Each rear wheel of a tracked robot turns on a 25 mm axle, and this part carries that axle's two bearings (25 × 47 × 12 mm) and seal (30 × 47 × 7 mm), holds the gearmotor and closes the hull. Measured from the outer face of the 6.35 mm hull wall, which has an 82 mm bore and six M5 threads on a 96 mm circle, the motor's face is 44 mm inside, with four M5 threads, 12 mm deep, on a 66 mm circle; the motor is 80 mm across and enters through the bore, while screw heads on the wheel, 26 to 36 mm from the axis, begin 15.2 mm outside. The wheel's middle is 60 mm out and brings 660 N of track pull, 370 N of weight and 80 N m of motor torque, in mud and water; 200 a year.

The wheel overhangs, so the outer bearing belongs as far out as possible. I centre it on the hull's outer face and the other 34 mm further in. The wheel load is √(660² + 370²) = 757 N, which puts 757 × 94 / 34 = 2.1 kN on the outer bearing and 1.3 kN on the inner.

A 42 mm shoulder between the two 47 mm seats locates both bearings. The seal sits outside them, and the nose ends 14 mm out, 1.2 mm short of the wheel's screw heads.

The body is turned from 6061-T6 and drilled on the mill. Its 81.96 mm spigot fits the hull bore, and an O-ring groove 78.1 mm across squeezes a 2.5 mm ring by 0.55 mm. An 8 mm flange takes the six hull screws.

The motor screws go in from outside, through counterbores 36 mm deep. That leaves 16 mm under their heads, so 25 mm screws reach 9 mm into the motor. Four blind 13 mm holes open toward the motor.

The O-ring and the seal do not close the hull alone: the holes of the four motor screws and the six hull screws lead past them to the inside. So all ten screws go in with thread-locking sealant, on the thread and under the head; a note in the model calls for it.

The part in FreeCAD (millimetres):

```python
"""Axle housing. z runs outward along the axle from the robot's middle: the hull's outer face is at z = 190, the motor's face at z = 146."""

import math
import FreeCAD as App
import Part
from FreeCAD import Vector

GEARMOTOR_Y, GEARMOTOR_PCD, AXLE_HOUSING_D, AXLE_HOUSING_PCD, HOUSING_SEAL_Y = 146, 66, 82, 96, 186.2
HULL_Y = 190
CLEARANCE = {2.5: 2.9, 3: 3.4, 4: 4.5, 5: 5.5, 6: 6.6, 8: 9}
COUNTERBORE = {2.5: 5.2, 3: 6.2, 4: 7.8, 5: 9.5, 6: 11, 8: 14}
SLIP = 0.04
TIGHT = 0.01
Z = Vector(0, 0, 1)


def polar(r, angle):
    return r * math.cos(math.radians(angle)), r * math.sin(math.radians(angle))


def ring(pcd, n, start=0):
    """The points of a bolt circle."""
    return [polar(pcd / 2, start + 360 * k / n) for k in range(n)]


def holes(body, points, d, start, end):
    low, height = min(start, end), abs(end - start)
    return body.cut([Part.makeCylinder(d / 2, height, Vector(x, y, low)) for x, y in points])


def counterbores(body, points, m, face, seat, end):
    """Holes for cap screws whose heads sink from face to seat."""
    body = holes(body, points, COUNTERBORE[m], face, seat)
    return holes(body, points, CLEARANCE[m], seat, end)


def turned(start, outside, inside, edge=0.4):
    """A stepped body about z. Each step is (diameter, z at which it ends); outer corners are chamfered, except beside edges of 0.8 or less."""
    def side(steps):
        levels = [start] + [z for _, z in steps]
        return [Vector(d / 2, 0, z) for (d, _), span in zip(steps, zip(levels, levels[1:])) for z in span]

    corners = side(outside) + side(inside)[::-1]
    points = []
    for before, at, after in zip(corners[-1:] + corners, corners, corners[1:] + corners[:1]):
        a, b = at - before, after - at
        shortest = min(a.Length, b.Length)
        size = min(edge, 0.4 * shortest)
        outer = shortest > 0.8 and a.x * b.z - a.z * b.x > 0
        points += [at - a * (size / a.Length), at + b * (size / b.Length)] if outer else [at]
    return spun(points)


def spun(points):
    """A half section of points in the xz plane, revolved about z."""
    return Part.Face(Part.makePolygon(points + points[:1])).revolve(Vector(0, 0, 0), Z, 360)


spigot = AXLE_HOUSING_D - SLIP
housing = turned(GEARMOTOR_Y, [(spigot, HOUSING_SEAL_Y - 1.7), (78.1, HOUSING_SEAL_Y + 1.7), (spigot, HULL_Y), (108, 198), (56, 204)],
                 [(47 - TIGHT, 162), (42, 184), (47 - TIGHT, 204)])
# The motor and hull screws' holes pass the O-ring: all ten screws go in with thread-locking sealant, on the thread and under the head.
housing = counterbores(housing, ring(GEARMOTOR_PCD, 4, 45), 5, 198, 162, GEARMOTOR_Y)
housing = holes(housing, ring(GEARMOTOR_PCD, 4), 13, GEARMOTOR_Y, 180)
housing = holes(housing, ring(AXLE_HOUSING_PCD, 6), CLEARANCE[5], HULL_Y, 198)

result = housing
Part.show(result)
```
